Inside the hollow arm of a sewer crawler lies the gearmotor that raises the camera. It needs a mount that fixes it in line with a worm shaft. Datum: the motor's axis and its front face; "ahead" is towards the worm.

1. Motor: 22 mm, 140 g, 12 mm pilot, four M2 threads on a 17 mm circle at 45 degrees. Reaction torque up to 2.3 N m.
2. The motor's pocket is 24 mm wide and ends 3 mm ahead, with 4.5 mm corners. Beyond, only a 14 mm slot goes on. The floor is 13.5 mm below the axis.
3. Ledges 9.5 mm above the axis flank the slot, with M2.5 threads 6.5 mm ahead and 9.4 mm to each side.
4. A 12 mm coupling begins 5 mm ahead. Its nearest set screw, 12 mm ahead, is tightened from above after the motor is in.
5. The lid is 18.5 mm above the axis.

Dry inside; 300 a year.

The motor goes in from above, so the mount is an angle: an upright plate on the motor's face and a flange on the ledges, with both screws reached from the top.

The plate fills the 3 mm between the motor and the pocket's end. Its sides taper from 22.8 to 14 mm wide to follow the pocket's round corners. The M2 screws are countersunk, because raised heads would strike the end wall beside the slot. A 12 mm hole takes the motor's pilot and sets it in line.

The flange is 3 mm thick and stops 9.5 mm ahead of the motor, so the coupling's set screw at 12 mm stays open from above. At 2.3 N m its two screws, 18.8 mm apart, see 122 N each, and the four motor screws about 70 N each.

Plate and flange must be square for the shafts to line up, so I mill the piece from 6061 flat bar rather than bend it.

The part in CadQuery (millimetres):

```python
"""Lift bracket, drawn where it sits in the arm: the motor's axis runs along x at y = 0, z = 28.5, and its front face is at x = 53.
Ahead, towards the worm, is -x; the lid is towards +z."""

import cadquery as cq

CLEARANCE = {2: 2.4, 2.5: 2.9, 3: 3.4, 4: 4.5, 5: 5.5, 6: 6.6}  # ISO 273 medium
SUNK_HEAD = 2.24  # ISO 10642: head over thread diameter
ARM_BAY_HALF = 12
ARM_FLOOR = 15
WORM_MODULE = 1.5
WORM_TEETH = 24
WORM_D = 21
WORM_Z = (WORM_D + WORM_MODULE * WORM_TEETH) / 2
LIFT_MOTOR = dict(d=22, length=72, pilot=12, shaft=6, flat=1, reach=15, circle=17, screw=2, holes=4)
LIFT_MOTOR_X, LIFT_BRACKET_X, LIFT_LEDGE, LIFT_BRACKET_SCREWS = 53, 50, 38, [(46.5, 9.4), (46.5, -9.4)]


def make_lift_bracket():
    half, top = ARM_BAY_HALF - 0.2, LIFT_LEDGE + 3
    plate = (
        cq.Workplane("XY", origin=(0, 0, ARM_FLOOR + 2))
        .polyline([(LIFT_BRACKET_X, -7), (LIFT_BRACKET_X + 0.7, -9.6), (LIFT_MOTOR_X, -11.4), (LIFT_MOTOR_X, 11.4), (LIFT_BRACKET_X + 0.7, 9.6), (LIFT_BRACKET_X, 7)])
        .close()
        .extrude(LIFT_LEDGE - ARM_FLOOR - 2)
    )
    flange = (
        cq.Workplane("XY", origin=(LIFT_BRACKET_X - 6.5, -half, LIFT_LEDGE))
        .rect(LIFT_MOTOR_X - LIFT_BRACKET_X + 6.5, 2 * half, centered=False)
        .extrude(top - LIFT_LEDGE)
    )
    motor_face = cq.Workplane(cq.Plane(origin=(LIFT_BRACKET_X, 0, WORM_Z), xDir=(0, 1, 0), normal=(-1, 0, 0)))
    return (
        plate.union(flange)
        .copyWorkplane(motor_face)
        .pushPoints([(0, 0)])
        .hole(LIFT_MOTOR["pilot"])
        .copyWorkplane(motor_face)
        .polarArray(LIFT_MOTOR["circle"] / 2, 45, 360, LIFT_MOTOR["holes"])
        .cskHole(CLEARANCE[2], SUNK_HEAD * 2, 90)
        .copyWorkplane(cq.Workplane("XY", origin=(0, 0, top)))
        .pushPoints(LIFT_BRACKET_SCREWS)
        .hole(CLEARANCE[2.5], top - LIFT_LEDGE)
    )


result = make_lift_bracket()
```
